A motor's front bearing must not move along its axis, and this part clamps its outer ring into an aluminium shield.

Take the bearing's rear face as datum. The outer ring is 80 mm across, and its solid shoulder starts at 67.4 mm; inside that are a rubber seal and the turning inner ring, which must stay free. The ring stands 0.15 mm proud of the shield's hub, which is 96 mm across there. The hub has six M4 threads, evenly spaced at radius 44 mm. The screws have low heads, 2.8 mm high.

The spinning rotor begins 7 mm behind the datum, and live windings lie outside radius 52 mm. Shaking at 3 g makes the 7 kg rotor push on this part with about 210 N. It sits in dry, warm air inside the motor. 3,000 a year.

Everything here is flat, so a laser-cut ring of S235 does the job without a press tool. Zinc keeps it from rusting in store and in the motor.

The 72 mm bore overlaps the bearing's outer ring by 4 mm a side and stays 2.3 mm outside the edge of its seal. The outside is 97 mm, just over the hub, which leaves 2.25 mm of steel beyond each 4.5 mm screw hole and 3.5 mm to the windings.

A thickness of 2.66 mm plus the 2.8 mm screw heads makes 5.5 mm, so the rotor passes 1.5 mm away. The load is small: 210 N over six screws is 35 N each. What matters is that the ring touches the bearing before the hub, and the 0.15 mm step sees to that.

CAD program (OpenSCAD, mm):

```openscad
// Bearing retainer. Z points toward the bearing, whose rear face lies at z = RETAINER_T; z = 0 is the side facing the rotor.

$fn = 180;

CLEARANCE = 4.5;  // M4, ISO 273, medium
RETAINER_D = 97;
RETAINER_BORE = 72;
RETAINER_T = 2.66;
RETAINER_SCREW_R = 44;

eps = 0.01;

difference() {
    cylinder(d = RETAINER_D, h = RETAINER_T);
    translate([0, 0, -eps])
        cylinder(d = RETAINER_BORE, h = RETAINER_T + 2 * eps);
    for (k = [0 : 5])
        rotate([0, 0, 60 * k])
            translate([RETAINER_SCREW_R, 0, -eps])
                cylinder(d = CLEARANCE, h = RETAINER_T + 2 * eps);
}
```
